Users lift hot aluminium blocks out of a dry bath with a small tool, and this is its shank.

Take the block's top face as datum. The block weighs about 0.55 kg, may be at 100 °C, and has a vertical M5 thread 11 mm deep. Tubes may still stand in it: the nearest caps, with their tabs turned away, come within 4.3 mm of the thread's axis, and the tallest reach 22 mm up. At the other end sits a bought knob, 20 mm in diameter, with an M5 thread 11 mm deep; fingers round it must clear the caps and stay cool enough to hold. The tool gets wet and is wiped with ethanol. One comes with each bath, 2,000 a year.

Five or six newtons is no load for a steel rod, so reach and heat set the sizes. I turn it from 6 mm bright bar in 303 stainless, which threads well and stands water and ethanol.

The plain part is 40 mm long. That puts the knob 18 mm above the tallest caps, and at 3 mm radius the rod passes the nearest ones with 1.3 mm to spare. Stainless also conducts poorly: 16 W/mK × 28 mm² × 75 K / 40 mm lets less than 1 W up to the knob.

Both ends are the same, so it can't be fitted the wrong way round. The end in the knob is locked with adhesive; otherwise the knob could come off as the tool is unscrewed, and leave the rod in the hot block. Each has 7 mm of M5 thread and a 2 mm relief of 3.8 mm diameter behind it. Together that is 9 mm in an 11 mm hole, so the rod's shoulder seats on the block before the thread bottoms. The tips have a 0.5 mm chamfer to find the hole.

The part in FreeCAD (millimetres):

```python
"""Lifter, upright about its middle: the block's top face lies at z = -20, the knob's end at z = 20."""

import FreeCAD as App
import Part
from FreeCAD import Vector

LIFTER_M = 5
LIFTER_D, LIFTER_L, LIFTER_THREAD, LIFTER_NECK = 6, 58, 9, (3.8, 2)

body_length = LIFTER_L - 2 * LIFTER_THREAD
thread_length = LIFTER_THREAD - LIFTER_NECK[1]

body = Part.makeCylinder(LIFTER_D / 2, body_length, Vector(0, 0, -body_length / 2))
neck = Part.makeCylinder(LIFTER_NECK[0] / 2, LIFTER_L, Vector(0, 0, -LIFTER_L / 2))
threads = [
    Part.makeCylinder(LIFTER_M / 2, thread_length, Vector(0, 0, z))
    for z in (-LIFTER_L / 2, LIFTER_L / 2 - thread_length)
]
rod = body.multiFuse([neck] + threads).removeSplitter()

ends = [e for e in rod.Edges if abs(abs(e.CenterOfMass.z) - LIFTER_L / 2) < 1e-4]
rod = rod.makeChamfer(0.5, ends)

result = rod
Part.show(result)
```
